A 14 kg battery pack stands in a tray between two upright steel ribs. The tray stops it sideways; one of these parts at each side stops it from jumping out.

Datum: the rib's outer face and the line of its two threads.

- Rib: 6 mm steel with two M6 threads, 40 mm apart on a level line, screwed from outside. Its top edge is 14 mm above that line.
- Battery: its side stands 16 mm inward of the rib's outer face. Its top is 46 mm above the threads, give or take 2 mm, with edges rounded to 6 mm.
- Force: 200 N upward at each side, from bumps and transport.
- The battery must come out with one hand tool.
- Dry indoor air.
- Two per vehicle, 800 a year.

The part has to climb over the rib's edge and turn in above the battery, which is one bend in a strip of sheet: 4 mm S235, laser cut, bent and zinc plated.

The strip is 60 mm wide, 10 mm more than the screws at each side. Its upper leg reaches 20 mm over the battery, past the 6 mm rounding, so about 14 mm lies on flat steel.

The two holes are upright slots, 6.6 mm wide with 6 mm of travel. The clamp is pushed down on the battery and then tightened, so the pack's height tolerance of 2 mm doesn't leave it loose.

With 200 N at the tip, 38 mm from the upright's middle, the weakest section is the one through both slots: 46.8 mm wide, 125 mm³, and 61 MPa. It is symmetrical, so one part serves both sides.

CAD program (FreeCAD, mm):

```python
"""Battery clamp. It is pushed down on the battery in its slots, and then tightened.
It is drawn at its height and distance from the middle of the vehicle: the rib's outer face is at x = 189, the line of its threads at z = 190, and y = 0 is midway between them. The battery lies toward -x."""

import FreeCAD as App
import Part
from FreeCAD import Vector
import math

RIB_X = 183
RIB_T = 6
RIB_OUT = RIB_X + RIB_T
CASTER_H = 88
BRIDGE_T = 10
BRIDGE_TOP = CASTER_H + BRIDGE_T
RIB_LUGS_Y = (255, 295)
RIB_LUGS_Z = 190
BATTERY = (346, 154, 134)
TRAY_T = 4
BATTERY_Z = BRIDGE_TOP + TRAY_T
BATTERY_TOP = BATTERY_Z + BATTERY[2]
METRIC = {3: (0.5, 3.4, 5.5, 2.5), 4: (0.7, 4.5, 7, 3), 5: (0.8, 5.5, 8.5, 4), 6: (1, 6.6, 10, 5), 8: (1.25, 9, 13, 6), 10: (1.5, 11, 16, 8)}
UP = Vector(0, 0, 1)
LEFT = Vector(1, 0, 0)


def slot(p, d, out, depth, along, travel):
    """Draws a clearance hole out to a slot."""
    r = METRIC[d][1] / 2
    side = along.cross(out) * r
    a = p - along * (travel / 2)
    b = p + along * (travel / 2)
    outline = Part.Wire([
        Part.LineSegment(a + side, b + side).toShape(),
        Part.Arc(b + side, b + along * r, b - side).toShape(),
        Part.LineSegment(b - side, a - side).toShape(),
        Part.Arc(a - side, a - along * r, a + side).toShape(),
    ])
    return Part.Face(outline).extrude(out * -depth)


def strip(start, corner, end, t):
    """Section of sheet of thickness t along a middle line with one square bend; the inner radius of the bend is t."""
    d1 = (start - corner).normalize()
    d2 = (end - corner).normalize()
    centre = corner + (d1 + d2) * (1.5 * t)
    middle = (d1 + d2) * (1 / math.sqrt(2))
    in1, in2 = centre - d2 * t, centre - d1 * t
    out1, out2 = centre - d2 * (2 * t), centre - d1 * (2 * t)
    start_in, start_out = start + d2 * (t / 2), start - d2 * (t / 2)
    end_in, end_out = end + d1 * (t / 2), end - d1 * (t / 2)
    return Part.Face(Part.Wire([
        Part.LineSegment(start_in, in1).toShape(),
        Part.Arc(in1, centre - middle * t, in2).toShape(),
        Part.LineSegment(in2, end_in).toShape(),
        Part.LineSegment(end_in, end_out).toShape(),
        Part.LineSegment(end_out, out2).toShape(),
        Part.Arc(out2, centre - middle * (2 * t), out1).toShape(),
        Part.LineSegment(out1, start_out).toShape(),
        Part.LineSegment(start_out, start_in).toShape(),
    ]))


LUG_HALF = (RIB_LUGS_Y[1] - RIB_LUGS_Y[0]) / 2
CLAMP_HOLES = [Vector(RIB_OUT + TRAY_T, y, RIB_LUGS_Z) for y in (-LUG_HALF, LUG_HALF)]

x, z = RIB_OUT + TRAY_T / 2, BATTERY_TOP + TRAY_T / 2
half = LUG_HALF + 10
section = strip(Vector(x, -half, RIB_LUGS_Z - 13), Vector(x, -half, z), Vector(BATTERY[0] / 2 - 20, -half, z), TRAY_T)
clamp = section.extrude(Vector(0, 2 * half, 0))
for p in CLAMP_HOLES:
    clamp = clamp.cut(slot(p, 6, LEFT, TRAY_T, UP, 6))

result = clamp
Part.show(result)
```
